Two identical cooling coils, one turned upside down with its turns between the other's, condense solvent vapour in a rotary evaporator's glass condenser; each must offer at least 385 cm², and 4,000 are needed a year. Each carries water at up to 1 bar above the air with vacuum outside, is autoclaved at 121 °C, and fits between a bulbed centre tube 39 mm across and a jacket of 64 mm bore. It starts at a 7 mm glass stub of 5 mm bore, 8 mm from the condenser's axis, and ends 220 mm higher at a port of 5 mm bore in the jacket's wall, 31.8 mm from the axis, with the stub 53.6° clockwise from the port as seen from above; both joints must stay tight for good.

Area decides the length. I bend 7 mm tube with a 1 mm wall into 13.39 turns on a 25 mm radius. With its ends that is about 2.21 m, or π × 0.7 × 221 = 486 cm², well over the 385 asked.

It is borosilicate 3.3, since both ends are fused to glass and must expand with it. Water at 0.2 MPa over the vacuum outside puts 0.2 × 2.5 / 1 = 0.5 MPa in the wall.

Each turn climbs 15.6 mm. The other coil's 7 mm tube lies halfway, so 0.8 mm stays free between neighbouring turns. The helix keeps 2 mm from the centre tube's bulbs and 3.5 mm from the jacket.

At both ends the tube has to turn in toward the axis. Those bends have a radius of 10.5 mm, one and a half diameters, which limits flattening, and run directly into the helix. The last straight crosses the axis above the centre tube and runs out to the port.

A 10.5 mm straight between each bend and the helix would push the bends out to 31.9 mm from the axis, which leaves 0.1 mm to the jacket, and the one near the stub would pass the other coil's tube with less than 0.1 mm free; glass tubing varies by more than that. Without these straights, each bend turns 136.4°, climbing 3.4 mm at the stub and 7.9 mm at the port, and the end straights are 2 mm at the stub and 41.8 mm at the port. That leaves 3.5 mm to the jacket and 0.6 mm to the other coil at the bends.

The part in build123d (millimetres):

```python
"""Coil. One start of the double helix, from the centre tube up to its port; the other is the same, upside down."""

from math import atan2, cos, degrees, radians, sin
from build123d import *

COIL_D, COIL_T, COIL_R, COIL_P, COIL_TURNS, CORE_R = 7, 1, 25, 15.6, 13.391, 8
CURL_R = 1.5 * COIL_D  # these bends run directly into the helix, to clear the jacket and the other coil
REACH = (COIL_R * (COIL_R - 2 * CURL_R)) ** 0.5  # from the axis to the bend
CURL = 90 + degrees(atan2(CURL_R, REACH))  # turns the tube to face the axis
COIL = [(REACH - CORE_R,), (CURL, CURL_R, 9), (360 * COIL_TURNS, COIL_R, COIL_P), (CURL, CURL_R, 20.8), (REACH + 31.8,)]
COIL_START, COIL_RISE = 90 - 2 * CURL - 360 * COIL_TURNS, sum(s[0] * s[2] / 360 for s in COIL if len(s) > 1)


def wound(section, steps, start, heading):
    """Sweeps a section along straights (length,) and left-hand bends (angle, radius, pitch)."""
    at, solids = Pos(*start) * Rot(0, 0, heading), []
    for step in steps:
        face = Location(Plane.YZ) * section
        if len(step) == 1:
            solids.append(at * Solid.extrude(face, (step[0], 0, 0)))
            at = at * Pos(step[0], 0, 0)
        else:
            angle, r, pitch = step
            count = round(angle / 180 + 0.49)
            rise = pitch * angle / 360 / count
            centre = Pos(0, r, 0)
            bend = Solid.sweep(face, centre * Rot(0, 0, -90) * Edge.make_helix(pitch, rise, r), is_frenet=True)
            for _ in range(count):
                solids.append(at * bend)
                at = at * centre * Rot(0, 0, angle / count) * Pos(0, -r, rise)
    skin = [f for s in solids for f in s.faces() if f.area > 1.01 * section.area]
    ends = [(Pos(*start) * Rot(0, 0, heading)) * Location(Plane.YZ) * section, at * Location(Plane.YZ) * section]
    return Solid(Shell(Face.sew_faces(skin + ends)[0])).fix()


COIL_FROM = (-CORE_R * cos(radians(COIL_START + 180)), -CORE_R * sin(radians(COIL_START + 180)), -COIL_RISE)

ring = Face(Wire.make_circle(COIL_D / 2), [Wire.make_circle(COIL_D / 2 - COIL_T)])

result = wound(ring, COIL, COIL_FROM, COIL_START)
```
